A NEMA 17 stepper hangs through a 43.3 mm square hole in a 6 mm deck and drives a belt above it. Design what holds it; 20 a year. The same piece stops the sliding bed at the rear and carries its homing switch.

Datum: motor axis at the deck's top, x forward. The motor's face is 8 mm up, with M3 threads on 31 mm and a 22 mm pilot. The 16 mm pulley's belt runs forward, centred 30 mm up; its set screw is 23 mm up. Deck holes for 2.9 mm screws from below lie on 38 (x) by 60 mm. The bed's bearing block, y 16 to 50 and underside 31 mm up, must stop with its rear face at x 0.5, pushing up to 60 N. The switch has holes 9.5 mm apart and trips 9.6 to 8 mm from them. A bracket stands at x −32. The motor may reach 78 °C. Keep fingers out of the pulley.

At 78 °C PETG would soften, so this is ASA, printed on its foot with supports in the motor's pocket.

It is a cap over the deck's hole: a 52 x 100 mm foot, 12 mm high, with a 43.3 mm pocket that leaves a 4 mm plate over the motor. Screws from below pull the foot to the deck.

A cup of 20 mm bore and 2 mm wall surrounds the pulley to 38 mm height. Two slots let the belt out, and a 4 mm hole admits the key for the pulley's screw.

The stop is a block beside the cup with a 6 x 14 mm post on top. The bearing block meets the post over 7 mm of height, so 60 N acts 5.5 mm above its root: 330 / 196 = 1.7 MPa, low even across the layers. The switch's holes lie 7.8 mm behind the stop face, so it trips before the block lands.

CAD program (CadQuery, mm):

```python
"""Bed motor mount."""

import cadquery as cq

BOTH = (-1, 1)
M3_CLEAR = 3.4
SMALL_PILOT = 1.7
PILOT = 2.3
SHEET, THIN_SHEET = 6, 3
FOOT_H = 3
BASE_Z, BASE_H = FOOT_H + THIN_SHEET, 80
DECK_UNDER = BASE_Z + BASE_H
DECK_Z = DECK_UNDER + SHEET
BUSH_L = 45
MOTOR = 42.3
MOTOR_PITCH = 31
MOTOR_PILOT = 22
PULLEY_D = 12.2
PULLEY_MID = 11
PULLEY_SCREW = 4
BELT_T = 1.4
BELT_OUT = PULLEY_D / 2 + BELT_T
NIP_GUARD_D, NIP_GUARD_WALL = 20, 2
SWITCH_PITCH = 9.5
SWITCH_REACH = 7.8
BED_REAR = -105
BED_ROD_Y = 33
BED_ROD_Z = 134
BLOCK_H = 22
BED_MOTOR_X, BED_MOTOR_Z, BED_BELT_Z = -128, 100, 122
MOUNT_PLATE, MOUNT_PITCH = 4, (38, 60)
BED_STOP_X = BED_REAR - BUSH_L / 2


def block(xs, ys, zs):
    """A box between two values on each axis."""
    size = [max(span) - min(span) for span in (xs, ys, zs)]
    return cq.Workplane(origin=(min(xs), min(ys), min(zs))).box(*size, centered=False)


def nip_guard(body, foot, floor, belt_way):
    """A cup round a wheel of the bed's belt, slotted for both runs, which keeps fingers out of the nips."""
    belt = BED_BELT_Z - DECK_Z
    rim = belt + 8
    top = cq.Workplane(origin=(0, 0, rim))
    body = body.union(top.circle(NIP_GUARD_D / 2 + NIP_GUARD_WALL).extrude(foot - rim))
    body = body.cut(cq.Workplane(origin=(0, 0, rim)).circle(NIP_GUARD_D / 2).extrude(floor - rim))
    for s in BOTH:
        body = body.cut(
            block((0, belt_way * NIP_GUARD_D), (s * (PULLEY_D / 2 - 1.3), s * (BELT_OUT + 1.3)), (belt - 5, rim))
        )
    return body


# A cap over the motor's opening, with the rear stop and a seat for the homing switch
face, stop = BED_MOTOR_Z - DECK_Z, BED_STOP_X - BED_MOTOR_X
ledge = BED_ROD_Z - BLOCK_H / 2 - 2 - DECK_Z
mount = (
    cq.Workplane()
    .rect(52, 100)
    .extrude(face + MOUNT_PLATE)
    .edges("|Z")
    .fillet(5)
    .faces(">Z")
    .workplane(origin=(0, 0, 0))
    .rarray(MOTOR_PITCH, MOTOR_PITCH, 2, 2)
    .hole(M3_CLEAR)
    .faces(">Z")
    .workplane(origin=(0, 0, 0))
    .rarray(*MOUNT_PITCH, 2, 2)
    .hole(PILOT)
    .cut(cq.Workplane().box(MOTOR + 1, MOTOR + 1, 2 * face))
    .cut(cq.Workplane(origin=(0, 0, face)).circle((MOTOR_PILOT + 0.4) / 2).extrude(2.4))
)
mount = nip_guard(mount, face + MOUNT_PLATE, face, 1)
key_z = BED_BELT_Z - PULLEY_MID + PULLEY_SCREW - DECK_Z
mount = (
    mount.cut(cq.Workplane("YZ", origin=(0, 0, key_z)).circle(2).extrude(NIP_GUARD_D))  # for the pulley's key
    .union(block((stop - 14, stop), (BED_ROD_Y - 10, BED_ROD_Y + 17), (face, ledge)))
    .union(block((stop - 14, stop), (BED_ROD_Y + 11, BED_ROD_Y + 17), (ledge, ledge + 9)))
    .cut(
        cq.Workplane(origin=(stop - SWITCH_REACH, BED_ROD_Y, ledge))
        .rarray(1, SWITCH_PITCH, 1, 2)
        .circle(SMALL_PILOT / 2)
        .extrude(-8)
    )
)

result = mount
```
